This is the right half of the closed gearbox in a walking toy; 200,000 are needed a year. Measure x from the seam, y backward from the waist axis, z from the floor. It carries three fixed-position 2 mm shafts, ending at x 14, at (y, z) (-5, 72.4), (0, 63.1) and (13, 74.7), and two 6.4 mm crank journals at (±9.76, 57.5). Gears reach x 10.6; cranks turn from x 15.25 outward. The motor's 6.1 mm boss points at this half from x 5.7, at (-5, 83.4), with its pinion beyond. An upright cam shaft on the seam at y 13 has journals of 11 mm (z 84.9 to 86.6) and 11.4 mm (z 90.3 to 93.1). On the waist axis a slider with a 5.15 mm slot rocks at z 95 to 97.3. Chassis posts meet it at x 5.2, y ±29.4, z 65, each pulling 28 N when the toy is pressed. The left half meets it at the seam with four screw bosses, each with a 3.5 mm spigot 0.7 mm high, at (y, z) (-19.6, 69.4), (24.6, 88.5) and (±21.9, 50.6). Four lamp leads, 0.9 mm thick, need holding.

Every shaft but the cam's runs along x, so I make x the mould's pull: all those bores come from an open-and-shut mould in ABS, with 1.5 mm walls. The 2 mm shafts run in blind 2.1 mm bores about 3.3 mm long, in bosses that end at x 15.1, just short of the cranks. The blind ends leave each shaft 0.1 mm free at this end. The crank journals run in 6.52 mm bores.

The cam shaft lies on the seam, so each half holds half of its two bearings, and half of the 5 mm post for the slider. A collar bored 6.18 mm centres the motor's boss; it is cut open toward the first gear and bored out behind for the pinion.

The two lugs stand on 1.8 mm gussets. Their screw slots open outward along the pull, so they need no slide. Forks hold the 0.9 mm leads, which lie 1 mm apart from x 13.4 to 16.4. With draft their gaps open from 0.79 mm at the wall to 0.90 mm at the tips, so the innermost lead is squeezed by 0.09 mm but the outermost by only 0.02 mm, which the moulding's tolerance can use up. Before the mould is cut, each gap must be made 0.1 mm narrower along its whole length; the outermost lead is then squeezed by 0.12 mm. Four 2.4 mm holes pass the closing screws.

CAD program (build123d, mm):

```python
"""Gearbox right. Drawn from the seam to +x, then mirrored: the finished half lies at -x, so the brief's x is -x here."""

import functools
import math
from build123d import *

THIN = 1.3  # wall of small and hidden mouldings
DRAFT = 1
RIB_DRAFT = 0.6
SHUT_OFF = 3.5  # lean of faces along which a mould's halves shut on each other
THIN_CORNER_R = THIN / 2
PILOT, CLEAR, WELL = 1.8, 2.4, 4.6  # holes for a screw's thread, shank and head
BOSS = 4.4
SEAT = 2.2  # plastic under a screw's head at a seam
SPIGOT, SPIGOT_H = 3.5, 0.7  # each post locates in the boss that faces it
PIN = 2
LEAD_IN = 0.3
LEAD_D = 0.9  # wires
SLIDER_Z = 95
SLIDER_T = 2.3
MODULE = 0.5
MESH_PLAY = 0.02
MOTOR_TEETH = 9
PINION_TEETH = 10
FIRST_TEETH = 35
SECOND_TEETH = 32
CRANK_TEETH = 35


def sin(angle):
    return math.sin(math.radians(angle))


def cos(angle):
    return math.cos(math.radians(angle))


def tan(angle):
    return math.tan(math.radians(angle))


def centres(teeth, other):
    return MODULE * (teeth + other) / 2 + MESH_PLAY


def above(shaft, y, distance):
    return y, shaft[1] + math.sqrt(distance**2 - (y - shaft[0]) ** 2)


CRANK_Z = 57.5
CRANK_SPREAD = 30  # at this angle one pinion meshes with both crank gears while their pins are in step
CRANK_Y = centres(PINION_TEETH, CRANK_TEETH) * cos(CRANK_SPREAD)
CAM_Y = 13
CRANKS = [(-CRANK_Y, CRANK_Z), (CRANK_Y, CRANK_Z)]  # y, z of the shafts
SECOND = above(CRANKS[0], 0, centres(PINION_TEETH, CRANK_TEETH))
FIRST = above(SECOND, -5, centres(PINION_TEETH, SECOND_TEETH))
MOTOR = above(FIRST, FIRST[0], centres(MOTOR_TEETH, FIRST_TEETH))
DANCE = above(CRANKS[1], CAM_Y, centres(CRANK_TEETH, CRANK_TEETH))
CASE_IN, CASE_WALL, CASE_TOP, CASE_BOSS_X = 10.8, 1.5, 91.5, 15.1
CASE = [(-20, 47.5, 9.5), (20, 47.5, 9.5), (20, 63, 3), (23.2, 68, 3), (23.2, 81.5, 3), (20.6, 85, 2), (20.6, CASE_TOP, 1), (-15.5, CASE_TOP, 1), (-15.5, 66, 2), (-20, 62, 3)]
CASE_EARS = [(-19.6, 69.4, 0), (24.6, 88.5, 180), (21.9, 50.6, 150), (-21.9, 50.6, 30)]  # y, z, way to the wall
LUG_X, LUG_Y, LUG_Z, LUG_T = 5.2, 29.4, 65, 2.1
GUSSET, GUSSET_T = [(15, 55), (21.5, 56), (LUG_Y + 1.2, LUG_Z - 1), (LUG_Y + 1.2, LUG_Z + 1), (15, LUG_Z + 1)], 1.8  # under each lug, at the seam
COMB, FRONT_COMB, COMB_X = (16, 84), (-14.3, 70.3), (13.4, 17.6)  # y, z of the forks that grip the leads; x of the first lead and of their tips
MOTOR_X = -5.7
MOTOR_D = 20.1
MOTOR_FLATS = 15.1
MOTOR_L = 25
MOTOR_BOSS = 6.1
SHAFT_L = 28
SHAFT_RUN = 2.1
CRANK_JOURNAL = 6.4
CRANK_PLAY = 0.12
CROWN_HUB_D = 11
STEADY_Z = (84.9, 86.4)
CAM_JOURNAL = 11.4
WAIST_POST = 5  # on the waist axis: the slider rocks on it, so the cam's push does not reach the chassis rim
X = Vector(1, 0, 0)
Z = Vector(0, 0, 1)
CUT, KEEP = Mode.SUBTRACT, Mode.INTERSECT


def outline(plane, corners, grow=0):
    """A closed polygon on the plane; a third number rounds that corner."""
    with BuildSketch(plane) as sketch:
        Polygon(*[c[:2] for c in corners], align=None)
        for corner in corners:
            if len(corner) > 2:
                fillet(sketch.vertices().sort_by_distance((*corner[:2], 0))[0], corner[2])
        if grow:
            offset(amount=grow, kind=Kind.INTERSECTION)
    return sketch.sketch


def post(at, way, length, d, draft=RIB_DRAFT):
    """A round peg or hole that is d across where it starts and narrows along way (widens, if the draft is negative)."""
    plane = Plane(at, z_dir=way)
    return Solid.make_cone(d / 2, d / 2 - length * tan(draft), length, plane) if draft else Solid.make_cylinder(d / 2, length, plane)


def peg(at, way, length, d):
    """A straight pin with a lead-in at its tip."""
    return post(at, way, length - LEAD_IN, d, 0) + post(Vector(at) + way * (length - LEAD_IN), way, LEAD_IN, d, 45)


def lead_in(at, way, d, depth=LEAD_IN):
    """The chamfer at the mouth of a hole of diameter d that runs along way."""
    return post(Vector(at) - way * 0.3, way, depth + 0.4, d + 2 * depth + 0.6, 45)


def block(xs, ys, zs, way=Z, draft=0):
    """A box between the given limits that narrows along way."""
    low, high = [Vector(*(pick(v) for v in (xs, ys, zs))) for pick in (min, max)]
    box = Solid.make_box(*(high - low), Plane(low))
    if not draft:
        return box
    foot = box.faces().sort_by(Axis((0, 0, 0), way))[0]
    return Solid.extrude_taper(-foot, way * abs((high - low).dot(way)), draft)


def prism(sketch, way, depth, draft=0):
    """The sketch drawn along way, narrowing by the draft."""
    face = sketch.face()
    face = face if face.normal_at().dot(way) > 0 else -face
    return Solid.extrude_taper(face, way * depth, draft) if draft else Solid.extrude(face, way * depth)


def seam_spigot(y, z):
    return post((0.1, y, z), -X, SPIGOT_H + 0.1, SPIGOT, 5)


def seam_holes(y, z, screwed, depth):
    if screwed:
        return [post((SEAT, y, z), X, depth, WELL, -RIB_DRAFT), post((-1, y, z), X, SEAT + 2, CLEAR, 0), post((-1, y, z), X, SPIGOT_H + 1.1, SPIGOT + 0.2, 0)]
    return [post((-1, y, z), X, depth + 1, PILOT)]


def left_side():
    return block((0, 100), (-100, 100), (-100, 200))


@functools.cache
def case_body(inset):
    """Half of the gearbox as one solid, from the seam to +x."""
    half = prism(outline(Plane.YZ, CASE, CASE_WALL - inset), X, CASE_IN + CASE_WALL - inset, DRAFT)
    return half.fillet(1.5 * CASE_WALL - inset, half.faces().sort_by(Axis.X)[-1].edges())


def lead_fork(y, z, level):
    """Two prongs that grip the leads as they pass upright, or level."""
    prongs = [block((CASE_IN + 1, COMB_X[1]), (side * (LEAD_D / 2 - 0.06), side * 1.8), (-1.2, 1.2), X, RIB_DRAFT) for side in (-1, 1)]
    return [Pos(0, y, z) * Rot(90 * level, 0, 0) * prong for prong in prongs]


def motor_cradle(grow, start):
    with BuildSketch(Plane.YZ.offset(start)) as can:
        with Locations(MOTOR):
            Circle(MOTOR_D / 2 + 0.15 + grow)
            Rectangle(2 * MOTOR_D, MOTOR_FLATS + 0.3 + 2 * grow, mode=KEEP)
    cradle = prism(can.sketch, X, MOTOR_X + MOTOR_L + grow - start, RIB_DRAFT)
    return cradle.fillet(THIN_CORNER_R + grow, cradle.faces().sort_by(Axis.X)[-1].edges())


def pinion_room():
    """Behind the motor's boss the collar is bored out from outside, clear of the pinion."""
    return post((1.5 - MOTOR_X, *MOTOR), X, 8, MOTOR_BOSS + 0.6, -SHUT_OFF)


def cam_bearings(grow=0):
    return [post((0, CAM_Y, STEADY_Z[0] - 1), Z, 3.5, CROWN_HUB_D + 0.2, 0), post((0, CAM_Y, CASE_TOP - 1), Z, 3.5 + 30 * bool(grow), CAM_JOURNAL + 0.2 + grow, 0)]


left = False

with BuildPart() as case:
    add(case_body(0))
    for y, z, way in CASE_EARS:
        with BuildSketch(Plane.YZ) as ear:
            SlotCenterPoint((y + 2 * cos(way), z + 2 * sin(way)), (y, z), BOSS + 0.6)
        extrude(ear.sketch, 6 if left else SEAT, taper=DRAFT)
    for end in (-1, 1):  # slotted lugs that are screwed to the chassis
        add(block((0, LUG_X + 3), (end * 15, end * (LUG_Y + 2.6)), (LUG_Z, LUG_Z + LUG_T), X, RIB_DRAFT))
        add(prism(outline(Plane.YZ, [(end * y, z) for y, z in GUSSET]), X, GUSSET_T, DRAFT))
        add(block((LUG_X - CLEAR / 2, 12), (end * LUG_Y - CLEAR / 2, end * LUG_Y + CLEAR / 2), (LUG_Z - 1, LUG_Z + 3), -X, RIB_DRAFT), mode=CUT)
    bearings = [(at, PIN + 2.8) for at in (FIRST, SECOND, DANCE)] + [(at, CRANK_JOURNAL + 3.2) for at in CRANKS]
    add([post((CASE_IN, *at), X, CASE_BOSS_X - CASE_IN, d, 2) for at, d in bearings])
    fillet(case.edges(Select.LAST).group_by(Axis.X)[0], THIN_CORNER_R)
    add(lead_fork(*COMB, False) + ([] if left else lead_fork(*FRONT_COMB, True)))
    add(peg((0, 0, CASE_TOP + 0.5), Z, SLIDER_Z + SLIDER_T + 0.8 - CASE_TOP - 0.5, WAIST_POST) & left_side())
    if left:
        add(motor_cradle(THIN, CASE_IN - 1))
    add(case_body(CASE_WALL), mode=CUT)
    add(block((0, CASE_IN + 0.1), (CAM_Y - 7.1, 21.2), STEADY_Z, -X, RIB_DRAFT))  # steady for the crown wheel
    fillet([edge for edge in case.edges(Select.NEW) if edge.length > 5 and edge.center().X > 1], THIN_CORNER_R)
    add(cam_bearings(), mode=CUT)
    if left:
        add(motor_cradle(0, CASE_IN - 1), mode=CUT)
        add(block((MOTOR_X + MOTOR_L - 1, 30), (MOTOR[0] - 7.7, MOTOR[0] + 7.7), (MOTOR[1] - 3.4, MOTOR[1] + 3.4)), mode=CUT)
        add([seam_spigot(y, z) for y, z, _ in CASE_EARS])
        add([post((-1, y, z), X, 8, PILOT) for y, z, _ in CASE_EARS], mode=CUT)
    else:  # a collar centres the motor's boss and is open toward the first gear
        collar = post((-MOTOR_X, *MOTOR), X, CASE_IN + MOTOR_X, MOTOR_BOSS + 3.4, -DRAFT) - post((-MOTOR_X, *MOTOR), X, CASE_IN + MOTOR_X, MOTOR_BOSS + 0.08, RIB_DRAFT) - lead_in((-MOTOR_X, *MOTOR), X, MOTOR_BOSS)
        add(collar - post((-MOTOR_X, *FIRST), X, 8, MODULE * FIRST_TEETH + 2.2, DRAFT))
        add(pinion_room(), mode=CUT)
        add([hole for y, z, _ in CASE_EARS for hole in seam_holes(y, z, True, 1)[1:]], mode=CUT)
    for y, z in (FIRST, SECOND, DANCE):
        add([post((CASE_IN - 1, y, z), X, SHAFT_L / 2 + 1.1 - CASE_IN, SHAFT_RUN, 0), lead_in((CASE_IN, y, z), X, SHAFT_RUN)], mode=CUT)
    add([post((CASE_IN - 1, y, z), X, 7, CRANK_JOURNAL + CRANK_PLAY, 0) for y, z in CRANKS], mode=CUT)
    if not left:
        mirror(about=Plane.YZ, mode=Mode.REPLACE)

result = case.part
```
